Beside the rocker supply switch on the rear of a pump controller, a finger-turned guard must stop an accidental knock from switching it on, and must stay where it is set. Seen from behind, with x to the right and y up from the pivot axis and depth from the top of its post, the rocker spans x = -36.5 to -20.5 mm; its lower half, y = -17.4 to -2.2, lies 5.3 mm deep at OFF and rises to 0.6 mm at ON, when the upper half sinks. The guard turns on a shoulder 4 mm in diameter and 1.6 mm long, shared with a wave washer that gives 15 N at 0.4 mm, and swings 35°, from 10° below horizontal when closed to 45° below when open, limited by a 3 mm pin at (-12.7, -6.6) whose top is 0.7 mm deep; 1,000 a year are wiped with alcohol in clean-room air.

To block the rocker, something must lie over the half that has to rise. I make the guard a small channel, laser-cut and bent from 1.2 mm stainless 304. That thickness leaves the washer its 0.4 mm on the shoulder. Bare stainless has no plating to rub off at the pivot, and tumbling takes off the burrs.

The lower flange reaches 26 mm from the pivot, so when closed it overlaps the rocker by about 4 mm. Its edge is 0.3 mm above the resting rocker, and a 1 mm chamfer leads it on. The upper flange stops at 18.5 mm and clears the rocker by 0.7 mm as it swings; at full length it would strike it.

The flanges are 11.6 mm apart inside, so the 3 mm pin between them stops the guard at both ends of its 35°. A finger tab is bent 30° outward. With friction of 0.2 on two faces at 3 mm radius, 15 N resists with 18 N·mm, or about 1.4 N at the tab. The 4.25 mm hole turns freely on the shoulder.

CAD program (FreeCAD, mm):

```python
"""Guard. A channel on its pivot, nose toward +x: the stop pin stands between the flanges, and the lower one blocks the rocker.

The origin is on the pivot axis at the plate's underside, 0.4 mm above the top of the post. Seen from behind, the fitted guard
is turned anticlockwise from this drawing by 190 degrees when closed and 225 when open, so the flange at +y is the lower one.
"""

import FreeCAD as App
import Part
from FreeCAD import Vector
from math import cos, pi, radians, sin, tan

T, R = 1.2, 1.2  # sheet, inside bend radius
BEND = R + T
SHOULDER_D = 4
GUARD_W = 14
GUARD_NOSE = 26
GUARD_TAIL = 10
GUARD_UPPER, GUARD_LOWER, GUARD_DEEP, LEAD_IN = (-8, 18.5), (7, GUARD_NOSE), 6.6, 1  # flanges under its edges
EAR_X, EAR_L, EAR_ANGLE, EAR_CHAMFERS = (-GUARD_TAIL, 5), 9.5, 30, (2, 5.5)
GUARD_HOLE = SHOULDER_D + 0.25

flat, slope = GUARD_W / 2 - BEND, radians(EAR_ANGLE)


def folded(side, up, angle, length, start, end):
    """Bend and straight leg on one edge of the flat (side: +-1 in y, up: +-1 in z), from start to end in x."""
    def at(r, a):
        return Vector(start, side * (flat + r * sin(a)), T / 2 + up * (R + T / 2 - r * cos(a)))

    inner = [at(R, a) for a in (0, angle / 2, angle)]
    outer = [at(BEND, a) for a in (angle, angle / 2, 0)]
    leg = Vector(0, side * cos(angle), up * sin(angle)) * length
    section = Part.Wire([
        Part.Arc(*inner).toShape(),
        Part.makeLine(inner[2], inner[2] + leg),
        Part.makeLine(inner[2] + leg, outer[0] + leg),
        Part.makeLine(outer[0] + leg, outer[0]),
        Part.Arc(*outer).toShape(),
        Part.makeLine(outer[2], inner[0]),
    ])
    return Part.Face(section).extrude(Vector(end - start, 0, 0))


guard = Part.makeBox(GUARD_NOSE + GUARD_TAIL, 2 * flat, T, Vector(-GUARD_TAIL, -flat, 0))
guard = guard.multiFuse([
    folded(-1, -1, pi / 2, GUARD_DEEP - BEND, *GUARD_UPPER),
    folded(1, -1, pi / 2, GUARD_DEEP - BEND, *GUARD_LOWER),
    folded(1, 1, slope, EAR_L - (R + T / 2) * tan(slope / 2), *EAR_X),
]).removeSplitter()

for x, size in zip(EAR_X, EAR_CHAMFERS):
    tip = [e for e in guard.Edges
           if abs(e.Length - T) < 0.01
           and e.CenterOfMass.y > GUARD_W / 2
           and abs(e.CenterOfMass.x - x) < 0.01]
    guard = guard.makeChamfer(size, tip)

nose = [e for e in guard.Edges
        if abs(e.CenterOfMass.x - GUARD_NOSE) < 0.01
        and abs(e.CenterOfMass.z - (T - GUARD_DEEP)) < 0.01]
guard = guard.makeChamfer(LEAD_IN, nose)

guard = guard.cut(Part.makeCylinder(GUARD_HOLE / 2, T))

result = guard
Part.show(result)
```
